Below a drone's hull, payload rails hang from metal posts whose ends are flush with the outside of the plastic floor. This piece fills the 24.2 mm between that level and the flat top, 12 x 14 mm, of a rail hanger. An M4 screw runs upright through hanger and piece into the post, which is 8 mm across and stands in an 8.8 mm hole bedded in sealant. The screw carries up to about 300 N from payload and batteries in a hard landing, while the piece takes the screw's clamping force and keeps the hanger from rocking. It hangs in the open, in rain. 240 are used a year.

The joint is a stack pulled together by one screw, so this piece only has to be stiff, square and the right length. I turn it from 6061-T6 bar, drill it through at 4.5 mm for the M4 screw, part it off and face the cut end to 24.2 mm.

The outside is 12 mm. That matches the width of the hanger's top and gives the widest foot it can use against rocking. At the other end it bears on the 8 mm post and reaches over the 8.8 mm hole, with more than 1 mm of overlap past its chamfer. So it also shields the sealant from rain.

Both outer edges have a 0.3 mm chamfer. Anodising protects it outdoors.

CAD program (FreeCAD, mm):

```python
"""Hanger spacer."""

import FreeCAD as App
import Part
from FreeCAD import Vector

ARM_Z = 475
DECK_H = 86
SEAM_GAP = 0.2
UPPER_RAIL_Z = 346
LOWER_RAIL_Z = 242
HANGER_TOP = 12
CLAMP_STEM = 16
BOBBIN_H = 11
POD_TOP_H = 38
POD_BOTTOM_H = 20
CLEAR = {2.5: 2.9, 3: 3.4, 4: 4.5, 5: 5.5}
FLOOR_Z = ARM_Z - DECK_H
POD_TOP_Z = UPPER_RAIL_Z - CLAMP_STEM - BOBBIN_H
SEAM_Z = POD_TOP_Z - POD_TOP_H
POD_BOTTOM_Z = SEAM_Z - SEAM_GAP - POD_BOTTOM_H
HANGER_H = POD_BOTTOM_Z - LOWER_RAIL_Z
HANGER_SPACER_L = FLOOR_Z - UPPER_RAIL_Z - HANGER_H

d = HANGER_TOP
bore = CLEAR[4]
length = HANGER_SPACER_L

piece = Part.makeCylinder(d / 2, length)
piece = piece.makeChamfer(0.3, [e for e in piece.Edges if isinstance(e.Curve, Part.Circle)])
piece = piece.cut(Part.makeCylinder(bore / 2, length))

result = piece
Part.show(result)
```
